This gear drives a toy robot's 2 mm steel spindle through a slip clutch, so that a child who holds the wheels breaks no teeth. Heights are from the gear's lower face.

- Slip torque: about 22 N mm. Otherwise it turns with the spindle at about 280 rpm.
- Below: a nylon disc fixed to the spindle. It has four radial ridges at 90°, 0.5 mm high, 0.7 mm wide on top, with 35° flanks, from 2.2 to 4.6 mm radius.
- Above: a coil spring, 4.6 mm across, 9.7 mm long when free, 0.88 N/mm. Its far end bears on a washer at 8.4 mm.
- Driven by a nylon pinion: 10 teeth, module 0.7, shifted by 0.3 module, 12.04 mm away, from −0.3 to 4.2 mm high. Reduction 2.4 to 1.
- The next wheel on the pinion's shaft overlaps the gear from 4.2 mm up.
- 100,000 a year.

Ten teeth and a 2.4 reduction give 24 teeth of module 0.7. The centre distance leaves a shift of −0.1 module for this gear.

It is moulded in acetal: cheap at this volume, and a good partner for the nylon disc and pinion. At slip a tooth carries only 22/8.4 = 2.6 N, so 3 mm of width is ample and leaves 1.2 mm under the wheel above.

The lower face has four grooves that match the ridges with 0.02 mm of room. A recess 0.6 mm deep in the upper face centres the spring and sets its length to 6 mm. As the ridges ride out, the spring is 0.5 mm shorter and presses with 0.88 × 4.2 = 3.7 N. They bear at their outer ends, so with a friction of 0.3 the slip torque is 3.7 × 4.6 × tan(35° + 17°) = 22 N mm. Lower friction gives less, so this needs a test.

The bore is 2.15 mm, so the gear turns and lifts freely on the spindle.

CAD program (build123d, mm):

```python
"""Clutch gear."""

import math
from collections import namedtuple
from build123d import *

RUN_D = 2.15
Gear = namedtuple("Gear", "module teeth shift trim", defaults=(0,))  # shift, and trim of the tips, in modules
CLUTCH_WHEEL = Gear(0.7, 24, -0.1)
PRESSURE_ANGLE = 20
BACKLASH = 0.04
CLUTCH_D = 10
CLUTCH_RIDGE = 0.5
CLUTCH_FLANK = 35
GEAR_W = 3
CLUTCH_SPRING = dict(wire=0.4, outer=4.6, active_coils=4, free_length=9.7, fitted_length=6)
Z = Vector(0, 0, 1)
LOW = (Align.CENTER, Align.CENTER, Align.MIN)


def slope(degrees):
    return math.tan(math.radians(degrees))


def shape(points, radius=0.0, inset=0.0):
    """A polygon on the XY plane, moved in by inset, with its corners rounded."""
    corners = [Vector(*p) for p in points]
    if sum(a.cross(b).Z for a, b in zip(corners, corners[1:] + corners[:1])) < 0:
        corners.reverse()
    normals = [Z.cross(b - a).normalized() for a, b in zip(corners, corners[1:] + corners[:1])]
    face = Face(Wire.make_polygon([p + (a + b) * inset / (1 + a.dot(b)) for p, a, b in zip(corners, normals[-1:] + normals, normals)]))
    return face.fillet_2d(radius, face.vertices()) if radius else face


def both_sides(points):
    return [*points, *((-x, y) for x, y in reversed(points))]


def prism(face, plane, start, end, draft=0.0):
    """An outline drawn along the plane's normal from start to end, narrowing on its way by the draft."""
    way = face.normal_at() * abs(end - start)
    solid = Solid.extrude_taper(face, way, draft) if draft else Solid.extrude(face, way)
    return plane.offset(start) * (solid if solid.center().Z * (end - start) > 0 else solid.mirror(Plane.XY))


def turned(points, arc=360, axis=Axis.Z, plane=Plane.XZ):
    """A polygon of radii and heights, revolved."""
    return Solid.revolve(plane * shape(points), arc, axis)


def bore(d, low, high):
    """A shaft's hole, with a lead-in at each end."""
    return turned([(0, low), (d / 2 + 0.3, low), (d / 2, low + 0.3), (d / 2, high - 0.3), (d / 2 + 0.3, high), (0, high)])


def involute(angle):
    return math.tan(angle) - angle


def pitch_r(gear):
    return gear.module * gear.teeth / 2


def tip_r(gear):
    return pitch_r(gear) + gear.module * (1 + gear.shift - gear.trim)


def root_r(gear):
    return pitch_r(gear) - gear.module * (1.25 - gear.shift)


def half_tooth(gear, r):
    """Half the angle that a tooth takes up at radius r."""
    alpha = math.radians(PRESSURE_ANGLE)
    thick = gear.module * (math.pi / 2 + 2 * gear.shift * math.tan(alpha)) - BACKLASH
    return thick / (2 * pitch_r(gear)) + involute(alpha) - involute(math.acos(min(pitch_r(gear) * math.cos(alpha) / r, 1)))


def polar(r, angle, z=0.0):
    return Vector(r * math.cos(angle), r * math.sin(angle), z)


def teeth(gear):
    """A spur gear's outline, with a tooth on +X."""
    root, tip, pitch = root_r(gear), tip_r(gear), 2 * math.pi / gear.teeth
    base = pitch_r(gear) * math.cos(math.radians(PRESSURE_ANGLE))
    start = base if base > root + 0.05 else root
    edges = []
    for k in range(gear.teeth):
        rise, fall = ([polar(r, k * pitch + side * half_tooth(gear, r)) for r in (root, start, (start + tip) / 2, tip)] for side in (-1, 1))
        edges += [Edge.make_three_point_arc(*flank[1:]) for flank in (rise, fall)] + [Edge.make_line(*flank[:2]) for flank in (rise, fall) if start > root]
        edges += [Edge.make_line(rise[3], fall[3]), Edge.make_line(fall[0], polar(root, (k + 1) * pitch - half_tooth(gear, root)))]
    return Face(Wire(edges))


def clutch_ridges(grow=0.0):
    """Four ridges, which ride out of their grooves against 3.7 N of spring at about 0.022 N m."""
    section = both_sides([(0.35 + (CLUTCH_RIDGE + 0.1) / slope(CLUTCH_FLANK), -0.1), (0.35, CLUTCH_RIDGE)])
    ridge = prism(shape(section, inset=-grow), Plane.YZ, 2.2 - 5 * grow, CLUTCH_D / 2 - 0.4 + 5 * grow)
    return [ridge.rotate(Axis.Z, 90 * k) for k in range(4)]


SPRING_SINK = 0.6

with BuildPart() as gear:
    add(prism(teeth(CLUTCH_WHEEL), Plane.XY, 0, GEAR_W))
    with Locations((0, 0, GEAR_W - SPRING_SINK)):
        Cylinder(CLUTCH_SPRING["outer"] / 2 + 0.2, 1, align=LOW, mode=Mode.SUBTRACT)
    add([*clutch_ridges(0.02), bore(RUN_D, 0, GEAR_W - SPRING_SINK)], mode=Mode.SUBTRACT)

result = gear.part
```
